Stems and branches that slip over a mower's front bar scrape across the painted hood of its cutting head. A replaceable cover along the hood's crown is to take the scuffing.

- The crown is flat from y = -72 to 135 mm (rearward from the rotor's axis) and 1010 mm long between the side plates.
- Two M6 threads are provided in the crown at y = 12 mm, 424 mm to either side of the middle.
- On the right, another cover's foot begins at y = 87 mm.
- It may stand at most 20 mm above the hood, so that branches slide off.
- Light rubbing only; vibration, rain and dust.
- It is changed with one spanner, from above.
- 300 a year.

Only scuffing is expected, so thin sheet is enough if it is folded stiff. I use 2 mm DC01, laser-cut, folded and then painted, as bare it would rust in the rain.

The cover is a shallow channel, 116 mm wide and 14 mm high, with its long edges turned down onto the hood. These edges carry it along its length, so a strip held only at its ends does not drum or sag. At y = -46 to 70 mm it lies wholly on the flat crown and stays 17 mm clear of the neighbouring foot.

At each end the top steps down to a flat foot, 100 mm wide, with one 6.6 mm hole. The screw heads thus sit low, beyond the raised part, and a spanner reaches them from above. The sloping step also spares branches an upright end over most of the width. Beside it, at each corner, 8 mm of the channel's own end still stands upright, 14 mm high, and can catch a thin stem; its cut edges must be deburred. Over its feet the piece is 870 mm long.

The part in CadQuery (millimetres):

```python
"""Top strip. The origin lies on the hood's crown, midway between the two threads: y = 0 here is y = 12 in the brief."""

import math

import cadquery as cq

SIDES = (1, -1)  # left, right
SHEET = 2  # covers and guards
CLEAR = {3: 3.4, 4: 4.5, 6: 6.6, 8: 9, 10: 11, 12: 13}
STRIP_Y, STRIP_L, STRIP_W, STRIP_H = 12, 820, 116, 14
STRIP_BOLTS = [(s * (STRIP_L / 2 + 14), STRIP_Y) for s in SIDES]


def bends(*points):
    """Selects the edges along y through the two (x, z) points."""
    (x1, z1), (x2, z2) = points
    return cq.selectors.NearestToPointSelector((x1, 0, z1)) + cq.selectors.NearestToPointSelector((x2, 0, z2))


half, end = STRIP_W / 2, STRIP_L / 2
length = 2 * (end - 2 * STRIP_H)
inside = (
    cq.Workplane("XY")
    .box(length, STRIP_W - 2 * SHEET, STRIP_H - SHEET, centered=(True, True, False))
    .edges("|X and >Z")
    .fillet(SHEET)
)
cover = (
    cq.Workplane("XY")
    .box(length, STRIP_W, STRIP_H, centered=(True, True, False))
    .edges("|X and >Z")
    .fillet(2 * SHEET)
    .cut(inside)
)

# a foot at each end
top, bottom = (end - STRIP_H - 4, STRIP_H - SHEET), (end - 2, 0)  # the bends, on the underside
slope = math.atan2(top[1] - bottom[1], bottom[0] - top[0])
shift = SHEET * math.tan(slope / 2)
top_upper, bottom_upper = (top[0] + shift, STRIP_H), (bottom[0] + shift, SHEET)
foot = (
    cq.Workplane("XZ")
    .polyline([
        (end - 3 * STRIP_H, STRIP_H - SHEET), top, bottom, (end + 25, 0),
        (end + 25, SHEET), bottom_upper, top_upper, (end - 3 * STRIP_H, STRIP_H),
    ])
    .close()
    .extrude(half - 8, both=True)
    .edges(bends(top, bottom_upper))
    .fillet(SHEET)
    .edges(bends(top_upper, bottom))
    .fillet(2 * SHEET)
)
cover = cover.union(foot).union(foot.mirror("YZ"))

holes = (
    cq.Workplane("XY")
    .pushPoints([(x, 0) for x, _ in STRIP_BOLTS])
    .circle(CLEAR[6] / 2)
    .extrude(SHEET)
)

result = cover.cut(holes)
```
